Lock nut for the front bearings of a 24,000 rpm spindle. It also throws dust off and lets the finished rotor be trimmed in balance.

- Datum: front face of the bearing's inner ring, measured forward. The ring is 15 inside and 20.6 outside at that face.
- Shaft: ground to Ø14.99 from 0 to 5, then M15 x 1 from 6.5 to 14.2, assembled with thread locker. From there to the nose it is Ø14, and the nut goes on over it. Spanner flats begin at 14.7 and must stay free.
- Fixed cover round the shaft: bore 20.4, face at 7, level with a Ø49 housing. A fixed lip, Ø27 outside, stands out of it to 9.
- Load: 190 N rearward on the inner ring when plunging.
- Wood dust and chips. No rubbing contact.
- 3,000 a year.

At 24,000 rpm a plain nut on its thread would sit off centre by the thread's play. So the bore is threaded for 6.5 mm only; behind a relief it is a Ø15 pilot on the ground shaft, with 0.01 play. The thread's core is turned to between 14.05 and 14.15, the upper part of 6H: at the least that 6H allows, 13.92, it would not pass over the Ø14 nose.

A Ø20 hub reaches through the cover and presses on the inner ring alone. In front it widens to a disc, Ø48 x 6, that covers the housing's face at 0.5 mm distance and flings dust outward. A groove of Ø27.4, 2 deep, takes the fixed lip with 0.2 mm radial gap.

Four M4 holes on radius 19.5 serve a pin spanner, and later hold set screws: a tenth of a gram there corrects 2 g mm. They are blind, so no dust passes.

The rim runs at 60 m/s. Density times speed squared gives 29 MPa, easy for 303 stainless. Rim, pilot and hub face are turned in one chucking, so they run true together.

The model, in build123d:

```python
"""Nose disc.

z = 0 is its front face and z points rearward; the bearing's inner ring, the brief's datum, is met at z = 13.5.
A size that ends in _AT is measured rearward from a plane 10 behind the housing's front face.
"""

from build123d import *

GAP = 0.2  # labyrinth, radial
FACE_GAP = 0.5  # between faces that must stay apart
EDGE = 0.3  # broken edges
RELIEF_W, RELIEF_DEEP = 1.5, 0.2  # at thread ends and ground shoulders
FRONT_BORE, FRONT_OD, FRONT_W, FRONT_BALLS = BEARING_7002 = 15, 32, 9, 13
FRONT_BEARING_AT = -3
BOSS_L = 10
LIP_D, LIP_H = 27, 2
DISC_D, DISC_T = 48, 6
PIN_HOLE_D, PIN_HOLE_N, PIN_HOLE_R, PIN_HOLE_MOUTH = 4, 4, 19.5, 5
PIN_HOLE_PITCH, PIN_TAP_DEEP, PIN_HOLE_DEEP = 0.7, 3.5, 4.6
HUB_D = 20
DISC_THREAD_L = 6.5
DISC_AT = -BOSS_L - FACE_GAP - DISC_T
DISC_L = FRONT_BEARING_AT - DISC_AT
CUT = Mode.SUBTRACT
UP = (Align.CENTER, Align.CENTER, Align.MIN)


def barrel(d, start, end, mode=Mode.ADD):
    """A cylinder on the axis, added to the piece in hand or cut from it."""
    with Locations((0, 0, min(start, end))):
        Cylinder(d / 2, abs(end - start), align=UP, mode=mode)


with BuildPart() as disc:
    barrel(DISC_D, 0, DISC_T)
    chamfer(disc.edges().filter_by(GeomType.CIRCLE), EDGE)
    barrel(LIP_D + 2 * GAP, DISC_T - LIP_H, DISC_T, CUT)  # the cover's lip runs in this groove
    barrel(HUB_D, 0, DISC_L)
    barrel(FRONT_BORE, 0, DISC_L, CUT)  # the thread, and behind its relief the pilot bore
    barrel(FRONT_BORE + 2 * RELIEF_DEEP, DISC_THREAD_L, DISC_THREAD_L + RELIEF_W, CUT)
    with Locations(Plane.XY.reverse()), PolarLocations(PIN_HOLE_R, PIN_HOLE_N):
        CounterSinkHole(PIN_HOLE_D / 2, PIN_HOLE_MOUTH / 2, PIN_TAP_DEEP, 90)
        Hole((PIN_HOLE_D - PIN_HOLE_PITCH) / 2, PIN_HOLE_DEEP)

result = disc.part
```
